Two small servo motors stand shaft down in a robot's outer arm, each driving a belt. Each needs a mount that lets its belt be tensioned. The two stations are mirror images, and one part should serve both.

Datum: the motor's axis, x along the arm.
- Motor: 40 mm square flange, 6 thick, 30 mm pilot 2.5 high, M4 holes on a 46 mm circle at 45° to the sides. Screws come from the motor's side.
- Its belt pulley, up to 26.5 mm across, must pass through the mount.
- Frame: three pillars with M4 threads at (−7, 25), (27, 25) and (27, −17); y is reversed at the other station.
- Tension travel: at least 1 mm each way along x.
- Belt pull: up to 101 N.
- 1,200 a year.

A flat plate can be turned over, and then fits the mirrored station, so one drawing covers both. That needs holes that work from either face: the two M4 threads for the motor go right through, on opposite corners of its bolt circle.

S235 at 4 mm gives those threads more than five turns, which aluminium of that thickness would bear less well, and an M4 x 10 screw through the 6 mm flange ends flush. The 30.3 mm centre hole locates the motor's pilot and lets the pulley through.

Three slots over the pillars, 4.5 mm wide and 3 mm between end centres, give 1.5 mm of travel each way. The outline, 55 x 54 mm with 3 mm corners, simply encloses motor and slots. The laser cuts outline, centre hole and slots; the threads follow, then zinc plating against rust.

The model, in OpenSCAD:

```openscad
// Motor plate.

$fn = 96;

CLEAR_4 = 4.5;

// 100 W
QUILL_MOTOR_FLANGE = 40;
QUILL_MOTOR_PILOT = 30;
QUILL_MOTOR_PCD = 46;
QUILL_MOTOR_SCREW = 4;

// from the motor
PLATE_T = 4;
PLATE_SCREW_XY = [[-7, 25], [27, 25], [27, -17]];
PLATE_EDGE = 6;
TENSION = 3;

function ring(pcd, count, start = 0) =
    [for (k = [0 : count - 1])
        let (a = start + 360 * k / count)
        pcd / 2 * [cos(a), sin(a)]];

QUILL_MOTOR_SCREWS = ring(QUILL_MOTOR_PCD, 2, 135);

// A polygon with rounded corners
module rounded(points, radius) {
    offset(r = radius) offset(delta = -radius) polygon(points);
}

module tension_slots(points) {
    for (p = points)
        translate(p)
            hull()
                for (x = [-TENSION / 2, TENSION / 2])
                    translate([x, 0]) circle(d = CLEAR_4);
}

function motor_plate_outline() =
    let (
        front = -QUILL_MOTOR_FLANGE / 2 - 1,
        top = PLATE_SCREW_XY[0][1],
        rear = PLATE_SCREW_XY[2][0],
        low = PLATE_SCREW_XY[2][1]
    )
    [
        [front, low - PLATE_EDGE],
        [rear + PLATE_EDGE + 1, low - PLATE_EDGE],
        [rear + PLATE_EDGE + 1, top + PLATE_EDGE],
        [front, top + PLATE_EDGE]
    ];

module plate() {
    linear_extrude(PLATE_T)
        difference() {
            rounded(motor_plate_outline(), 3);
            circle(d = QUILL_MOTOR_PILOT + 0.3);
            for (p = QUILL_MOTOR_SCREWS)
                translate(p) circle(d = QUILL_MOTOR_SCREW);
            tension_slots(PLATE_SCREW_XY);
        }
}

plate();
```
